Along one side of a vehicle's cab, a rail joins the tops of two corner posts. It holds up the roof's edge and the upper edge of a window, and carries the warning beacon.

- The posts are 60 mm square and 780 mm apart inside. The rail's top is level with theirs.
- The window's upper edge lies 100 mm below the roof line. It is bonded to the rail's outer face and needs 20 mm of overlap.
- The beacon's arm is held on the outer face by two M6 screws, 28 and 72 mm from the front post, at mid-height. Only the outside can be reached.
- Its cable comes from inside the cab and passes through at 50 mm, in a sleeve that needs a 10 mm hole.
- A man may kneel on the roof: 1000 N at mid-length.
- One per cab, 30 cabs a year.

The window decides the height. Its edge is 100 mm below the roof line and wants 20 mm of bond, so the rail must be 120 mm deep. A 60 mm square tube like the posts would end 40 mm above the glass. I take 60 x 120 x 4 tube, as wide as the posts, sawn square to 780 mm and welded between them. Its corners are rounded to 8 mm, so only 12 mm of the overlap lies flat against the glass. To bond the full 20 mm, the adhesive must also fill the wedge at the lower corner, which opens to 8 mm.

A kneeling man bends it with 1000 x 0.78 / 4 = 195 N m, which is under 5 MPa. Strength is no concern, and mild steel S235 will do.

The screws can't have nuts behind them, so two 9 mm holes in the outer wall take blind rivet nuts M6. The 4 mm wall gives them a firm grip. Between them a 10 mm hole goes through both walls in line, and the cable's sleeve runs straight through.

CAD program (CadQuery, mm):

```python
"""Beacon header, drawn on end: z runs back from the front post, +x is the outer face and +y is up."""

import cadquery as cq

RAIL = (60, 120, 4)
LEAD_D = 10
RIVET_HOLE = {6: 9, 8: 11}
CAB_Y = (2240, 3140)
CAB_L = CAB_Y[1] - CAB_Y[0]
POST = (60, 60, 3)
EARS = [(-22, 0), (22, 0)]  # the two screws of a lamp, display or beacon arm
BEACON = (25, 3030)


def hollow_section(size, length):
    """Rectangular tube (w, h, wall) along z."""
    w, h, wall = size
    inside = (
        cq.Workplane("XY")
        .rect(w - 2 * wall, h - 2 * wall)
        .extrude(length)
        .edges("|Z")
        .fillet(wall)
    )
    return cq.Workplane("XY").rect(w, h).extrude(length).edges("|Z").fillet(2 * wall).cut(inside)


SIDE_RAIL_L = CAB_L - 2 * POST[0]

z = CAB_Y[1] - POST[0] - BEACON[1]

result = (
    hollow_section(RAIL, SIDE_RAIL_L)
    .copyWorkplane(cq.Workplane("YZ", origin=(RAIL[0] / 2, 0, 0)))
    .pushPoints([(0, z + dy) for dy, _ in EARS])
    .circle(RIVET_HOLE[6] / 2)
    .cutBlind(-(RAIL[2] + 1))
    .copyWorkplane(cq.Workplane("YZ", origin=(RAIL[0] / 2, 0, 0)))
    .pushPoints([(0, z)])
    .circle(LEAD_D / 2)
    .cutBlind(-RAIL[0])
)
```
